- This ring is the tool half of a ball lock in a robot tool changer. Six balls on the robot half spread beneath it and pull the tool up.
- Heights count from the aluminium tool plate's face. The plate's recess is 119 mm across and 14.5 mm deep, with its floor open inside 86 mm. The ring must come out again when worn.
- A 76 mm ball cage enters it and centres the halves to 0.2 mm; separate pins then locate them. The cage's 108 mm flange, with a 0.6 mm root fillet, lands at +0.5 mm.
- Locked, the 15 mm balls have their centres at 34.5 mm radius and -11.5 mm, and bear at 40° from the axis. At pick-up the tool may hang 2 mm lower.
- Worst ball, 2,350 Nm tilt about the flange's rim: 2,350,000 x 93.3 / 22,130 (sum of squared distances) = 9.9 kN axially.
- Dust, coolant splash, 300 changes a day. 800 rings a year.

At 40° the worst ball presses with 9.9 kN / cos 40° = 12.9 kN on a small spot, and the ring lies open to coolant. That calls for hardened 440C. It is turned from tube, drilled and tapped, then hardened and ground.

- **Raceway:** hollow, at 15 mm radius. It wraps the 7.5 mm radius of the ball, so the contact pressure is lower than on a straight cone. Under 12.9 kN it still peaks near 6.3 GPa, where ball bearings are held to 4.2 GPa, so the worst tilt leaves lasting dents. The cam that spreads the balls follows them up: each 0.01 mm of dent takes about 0.12 mm of its 2.9 mm spare stroke. Look over the raceway at each service, and change a ring whose dents can be felt.
- **Lip:** rounded to 0.5 mm, because the balls catch this corner first when the tool hangs low.
- **Bore:** 76.4 mm, which leaves the cage 0.2 mm all round, so that the pins do the locating. A bevel 0.8 mm wide and 1.4 mm deep leads the cage in and clears its root fillet.
- **Height:** 15 mm, so the ring fills the recess and meets the flange at +0.5 mm.
- **Threads:** six M6 on a 104 mm circle take screws from below, with about 4.5 mm of steel on either side. Three M8 threads jack the ring out against the recess floor.

The part in CadQuery (millimetres):

```python
"""Race."""

from math import cos, radians, sin, tan
import cadquery as cq

EDGE = 0.5
FLANGE_PROUD, RACE_PROUD = 1, 0.5
GAP = FLANGE_PROUD + RACE_PROUD  # between the bodies when coupled
PLAY = 0.03  # of locating fits, taken off the shaft
M6_D = 6
BALL_D = 15
BALL_Z = -13
BAND_D = 53.8
BAND_TOP = -16
CAM_ANGLE = 7.5
SPARE = 2.9  # stroke left when the balls meet the race, for their give under load, tolerance and wear
BALL_R = BAND_D / 2 + (BALL_Z - BAND_TOP) * tan(radians(CAM_ANGLE)) + BALL_D / 2 / cos(radians(CAM_ANGLE))
LOCKED_R = BALL_R - SPARE * tan(radians(CAM_ANGLE))
RACE_D, RACE_BORE_D, RACE_Z = 119, 76.4, -14.5
RACE_BEVEL = (0.8, 1.4)
RACE_ANGLE, RACEWAY_R, RACE_LIP_R = 40, 15, 0.5
RACEWAY_AT = (LOCKED_R - (RACEWAY_R - BALL_D / 2) * sin(radians(RACE_ANGLE)),
              GAP + BALL_Z - (RACEWAY_R - BALL_D / 2) * cos(radians(RACE_ANGLE)))
RACE_SCREW_R, RACE_SCREW_ANGLES = 52, range(50, 360, 60)
RACE_JACK_D, RACE_JACK_ANGLES = 8, (148, 260, 332)  # M8 jacking threads


def ring(r, angles):
    return [(r * cos(radians(a)), r * sin(radians(a))) for a in angles]


def turned(*profile):
    """A solid of revolution about Z, from corners (diameter, z)."""
    return (
        cq.Workplane("XZ")
        .polyline([(d / 2, z) for d, z in profile])
        .close()
        .revolve(360, (0, 0), (0, 1))
    )


RACE_ENTRY = [(RACE_BORE_D, RACE_PROUD - RACE_BEVEL[1]), (RACE_BORE_D + 2 * RACE_BEVEL[0], RACE_PROUD)]

outer = RACE_D - PLAY
raceway = cq.Solid.makeTorus(RACEWAY_AT[0], RACEWAY_R, cq.Vector(0, 0, RACEWAY_AT[1]), cq.Vector(0, 0, 1))
race = (
    turned((RACE_BORE_D, RACE_Z), *RACE_ENTRY, (outer - 2 * EDGE, RACE_PROUD), (outer, RACE_PROUD - EDGE),
           (outer, RACE_Z + EDGE), (outer - 2 * EDGE, RACE_Z))
    .cut(cq.Workplane(obj=raceway))
)
race = (
    race.edges("%CIRCLE")
    .filter(lambda edge: abs(2 * edge.radius() - RACE_BORE_D) < 0.01)
    .edges("<Z")
    .fillet(RACE_LIP_R)
)
race = (
    race.faces(">Z").workplane(origin=(0, 0, RACE_PROUD))
    .pushPoints(ring(RACE_SCREW_R, RACE_SCREW_ANGLES))
    .hole(M6_D)
    .faces(">Z").workplane(origin=(0, 0, RACE_PROUD))
    .pushPoints(ring(RACE_SCREW_R, RACE_JACK_ANGLES))
    .hole(RACE_JACK_D)
)

result = race
```
